A delivery robot charges by driving its nose against two sprung contacts. An insulating block carries its own two charging strips, and this part hangs that block from the frame.

Heights are above the ground; distances back are from the block's rear face.
- Frame: a level steel ledge, underside at 128, with two M4 nuts 14 back and 25 each side of the middle.
- Block: 100 wide, 42 high, centred at 77. Its two M4 threads are at 88, 25 each side of the middle.
- Live screws with 9 mm washers stand out of the block's rear face in a row at 66. Bare metal must stay at least 8 mm from them.
- The dock pushes back with 20 N in all, at 66.
- Mopped floors; 300 a year.

The two fixing faces are square to each other, so an angle of 2.3 mm steel does the job, with one bend. It is laser cut, bent and zinc plated against mop water.

The level leg runs 28 back under the ledge, with its holes at 14. The upright leg carries the block's rear face and stops at 80 above the ground. The washers on the live screws reach up to 70.5, so 9.5 mm of air is left. A leg covering the block's whole back would short the strips.

The width is 78, which leaves 14 outside each screw's centre. The dock's 20 N acts 62 below the ledge: 1.2 N m on a section of 69 x 2.28 squared / 6 = 60 mm3 at the screw holes, or 21 MPa. The sheet is chosen for handling and knocks rather than for this load.

The part in CadQuery (millimetres):

```python
"""Nose bracket. Ends above the terminals, 9.5 clear of all that is live.

z is the height above the ground; x runs back, and the block's rear face lies at x = -280."""

import cadquery as cq

LINER = 1.52
BRACKET = 2.28
PLATE = 3.04
BEND_RADIUS = {LINER: 1.6, BRACKET: 2.5, PLATE: 4}
CLEAR = {3: 3.4, 4: 4.5, 5: 5.5, 6: 6.6, 8: 9}
CASTOR_HEIGHT = 128
NOSE_X, NOSE_W, NOSE_SCREW_X, NOSE_SCREW_Y, CONTACT_Z = 280, 78, 266, 25, 77
BLOCK_ROW = 11
BOTH = (-1, 1)

inner = BEND_RADIUS[BRACKET]
outer = inner + BRACKET

NOSE_SCREWS = [(-NOSE_SCREW_X, side * NOSE_SCREW_Y) for side in BOTH]
BLOCK_SCREWS = [(side * NOSE_SCREW_Y, CONTACT_Z + BLOCK_ROW) for side in BOTH]

bracket = (
    cq.Workplane("XZ")
    .moveTo(28 - NOSE_X, CASTOR_HEIGHT)
    .lineTo(outer - NOSE_X, CASTOR_HEIGHT)
    .tangentArcPoint((-NOSE_X, CASTOR_HEIGHT - outer), relative=False)
    .lineTo(-NOSE_X, CONTACT_Z + 3)
    .lineTo(BRACKET - NOSE_X, CONTACT_Z + 3)
    .lineTo(BRACKET - NOSE_X, CASTOR_HEIGHT - outer)
    .tangentArcPoint((outer - NOSE_X, CASTOR_HEIGHT - BRACKET), relative=False)
    .lineTo(28 - NOSE_X, CASTOR_HEIGHT - BRACKET)
    .close()
    .extrude(NOSE_W / 2, both=True)
)

bracket = (
    bracket
    .copyWorkplane(cq.Workplane("XY", origin=(0, 0, CASTOR_HEIGHT)))
    .pushPoints(NOSE_SCREWS)
    .circle(CLEAR[4] / 2)
    .cutBlind(-2 * BRACKET)
    .copyWorkplane(cq.Workplane("YZ", origin=(-NOSE_X, 0, 0)))
    .pushPoints(BLOCK_SCREWS)
    .circle(CLEAR[4] / 2)
    .cutBlind(2 * BRACKET)
)

result = bracket
```
